- Use: spacer post between the top plate and the propeller guards of a small camera drone. Ten in each drone, 3,000 a year.
- The plates' facing surfaces are 34 mm apart.
- An M3 screw enters from each end, along the axis, by 4.8 to 5.5 mm.
- Worst load: the drone hits a wall with a corner, and 50 N pushes one end of the post sideways. Assume that only the other end holds it.
- The nearest propeller tips pass 5.5 mm from the post's axis.
- Printed mounts are slipped over two of the ten and are bored to suit.
- Indoor use, dry. Weight counts, and so does the price, since there are so many.

The bending load decides the diameter. Held at one end, the post sees 50 x 34 = 1,700 N mm, and the weakest section is beside the M3 thread. At 5 mm outside and 3 mm inside the section modulus is 10.7 mm³, so the stress is 159 MPa, which 6061-T6 carries. A 4 mm post has only 0.5 mm of wall round the thread and would reach about 400 MPa, well past yield.

At 5 mm, the propeller tips still clear the surface by 3 mm.

The post is turned from bright bar that already has the finished diameter, so only the ends are worked. Each end is threaded 8 mm deep, which leaves room beyond the longest screw. A 2.5 mm hole runs right through: it is the tapping size for both threads and takes out weight. Chamfers of 0.2 mm keep the edges from digging into the plates.

The part in FreeCAD (millimetres):

```python
"""Standoff."""

import FreeCAD as App
import Part
from FreeCAD import Vector

POST_D, POST_L, POST_THREAD = 5, 34, 8

post = Part.makeCylinder(POST_D / 2, POST_L)
post = post.makeChamfer(0.2, [e for e in post.Edges if isinstance(e.Curve, Part.Circle)])
post = post.cut(Part.makeCylinder(1.5, POST_THREAD))  # M3
post = post.cut(Part.makeCylinder(1.25, POST_L))
post = post.cut(Part.makeCylinder(1.5, POST_THREAD, Vector(0, 0, POST_L - POST_THREAD)))

result = post.removeSplitter()
Part.show(result)
```
